Two upright walls carry a robot's shoulders, head and load, and each takes 39 N m of fore-and-aft bending when both arms are held out. With x forward and heights from the torso floor, the wall stands on M4 screws at x = -44, -5 and 41 mm and carries a deck at 332 mm with M4 at x = -44 and 41; an electronics tray is screwed against its front edge at x = 47, with M4 at heights 19, 164 and 309. Its faces take M4 screws to the battery bay at x = -52 and -34, height 184; M3 screws of the shells at x = 10, heights 59, 104 and 149, and at x = -52, heights 24 and 244; a 40 mm speaker at (4, 239); and, on M3 screws at x = -51 and 11, height 292, a unit 70 x 60 mm that sheds heat into the wall. Air and cables must pass; 100 are needed a year.

Floor, deck and tray meet this wall at its edges, and that sets the thickness: 8 mm leaves 2 mm of metal on each side of an M4 thread. It is milled from 6061-T6 plate, and the edge threads are drilled in a jig.

The load would need far less. At the weakest height the windows leave three strips, 40 mm wide in all, with a section modulus of about 8.7 cm³; 39 N m gives some 4.5 MPa. So five windows with 8 mm corners can open the wall for air and cables.

They all end by height 252, and the speaker's hole by 260. Above that the metal is solid, so the hot unit lies flat on it.

The edge threads are in the middle of the thickness and every other hole goes straight through. One shape therefore serves both sides. The speaker sits in a 40.2 mm hole.

The part in FreeCAD (millimetres):

```python
"""Torso wall, drawn lying flat: x forward, y up, z through the thickness. The wall's foot, height 0 in the brief, is at y = 156."""

import math
import FreeCAD as App
import Part
from FreeCAD import Vector

RIGHT, LEFT = 1, -1
PITCH = {2: 0.4, 2.5: 0.45, 3: 0.5, 4: 0.7, 5: 0.8, 6: 1, 8: 1.25}  # ISO 261 coarse
CLEAR = {2.5: 2.9, 3: 3.4, 4: 4.5, 5: 5.5, 6: 6.6}  # ISO 273 medium


def polar(radius, angle, centre=(0, 0)):
    return (centre[0] + radius * math.cos(math.radians(angle)), centre[1] + radius * math.sin(math.radians(angle)))


def bolt_circle(pcd, count, start=0, centre=(0, 0)):
    return [polar(pcd / 2, start + 360 * k / count, centre) for k in range(count)]


PLATE = 8
FLOOR_Z = 148
SHOULDER_DECK_Z = 488
WALL_X = (-60, 47)
WALL_SCREWS_X = (-44, -5, 41)
SHELL_SCREWS = {"front": [(10, z) for z in (215, 260, 305)], "rear": [(-52, z) for z in (180, 400)]}
SPEAKER, SPEAKER_AT = (40, 5.5), (4, 395)
TRAY_SCREWS_Z = (175, 320, 465)
WALL_UNITS = {"Braking chopper": ((70, 60, 18), LEFT), "Radio stop": ((70, 40, 18), RIGHT)}
WALL_UNIT_AT = (-20, 448)  # high above the pack, where the wall is solid and takes the chopper's heat
WALL_UNIT_SCREWS = bolt_circle(WALL_UNITS["Braking chopper"][0][0] - 8, 2, 0, WALL_UNIT_AT)
BAY_MIDDLE = -43
BAY_TIES = [(BAY_MIDDLE + x, 340) for x in (-9, 9)]


def block(x0, x1, y0, y1, radius=0):
    """A plate-thick block, its upright edges rounded."""
    box = Part.makeBox(x1 - x0, y1 - y0, PLATE, Vector(x0, y0, 0))
    if radius:
        box = box.makeFillet(radius, [e for e in box.Edges if e.BoundBox.ZLength > PLATE / 2])
    return box


def holes(points, d, depth, direction):
    return [Part.makeCylinder(d / 2, depth, point, direction) for point in points]


def through(points, d):
    return holes([Vector(x, y, 0) for x, y in points], d, PLATE, Vector(0, 0, 1))


def tapped(points, d, depth, direction):
    """Blind threads; the tap drill goes two pitches deeper."""
    return holes(points, d, depth, direction) + holes(points, d - PITCH[d], depth + 2 * PITCH[d], direction)


low, high = FLOOR_Z + PLATE, SHOULDER_DECK_Z
wall = block(*WALL_X, low, high)

cuts = []
for window in ((-45, 2, 168, 260), (-45, 2, 270, 326), (18, 38, 186, 310), (-20, 30, 336, 366), (-44, -24, 356, 408)):
    cuts.append(block(*window, 8))
cuts += through([SPEAKER_AT], SPEAKER[0] + 0.2)
cuts += through(SHELL_SCREWS["front"] + SHELL_SCREWS["rear"], 3)
cuts += through(WALL_UNIT_SCREWS, 3)
cuts += through(BAY_TIES, CLEAR[4])
cuts += tapped([Vector(x, low, PLATE / 2) for x in WALL_SCREWS_X], 4, 10, Vector(0, 1, 0))
cuts += tapped([Vector(x, high, PLATE / 2) for x in WALL_SCREWS_X[::2]], 4, 10, Vector(0, -1, 0))
cuts += tapped([Vector(WALL_X[1], z, PLATE / 2) for z in TRAY_SCREWS_Z], 4, 11, Vector(-1, 0, 0))

result = wall.cut(cuts)
Part.show(result)
```
